Four of these hold a small deck above a drone's top plate. Both are 1.2 mm sheet with 3.4 mm holes at the corners of a 40 x 96 mm rectangle, and the deck's underside must stand 65 mm above the plate. The deck carries a satellite receiver, about 0.06 kg in all with its own weight, and gets knocked by hands when the battery packs beside it are changed. It has to come off for service without disturbing the plate. Outdoor use; 400 a year.

Since the deck and the plate must come apart separately, each end of the post gets its own M3 screw instead of one long bolt through everything.

The post is 6 mm drawn 6061 bar, faced to 65 mm, so the bar's skin serves as it is and only the ends are worked. Six millimetres leaves 1.5 mm of wall round an M3 thread. A knock of 20 N on the deck gives each post 5 N; over half its length that is 160 N·mm, or about 8 MPa even where the thread hollows the bar.

The threads are 7.5 mm deep. An M3 x 8 screw through 1.2 mm sheet enters 6.8 mm and so tightens on the sheet, not on the bottom of the hole. The posts are black-anodised, with the threads masked.

CAD program (build123d, mm):

```python
"""Deck post."""

from build123d import *

PITCH = {2: 0.4, 3: 0.5, 4: 0.7}
DECK_POST_D = 6
DECK_POST_L = 65
POST_THREAD = 7.5
UP = (0, 0, 1)
DOWN = (0, 0, -1)
ON = (Align.CENTER, Align.CENTER, Align.MIN)


def drill(d, depth, way, *places):
    with Locations(*[Plane(Vector(p), z_dir=way).location for p in places]):
        Cylinder(d / 2, depth, align=ON, mode=Mode.SUBTRACT)


def tap_blind(d, depth, way, *places):
    drill(d, depth, way, *places)
    drill(d - PITCH[d], depth + 3 * PITCH[d], way, *places)


with BuildPart() as post:
    Cylinder(DECK_POST_D / 2, DECK_POST_L, align=ON)
    tap_blind(3, POST_THREAD, UP, (0, 0, 0))
    tap_blind(3, POST_THREAD, DOWN, (0, 0, DECK_POST_L))

result = post.part
```
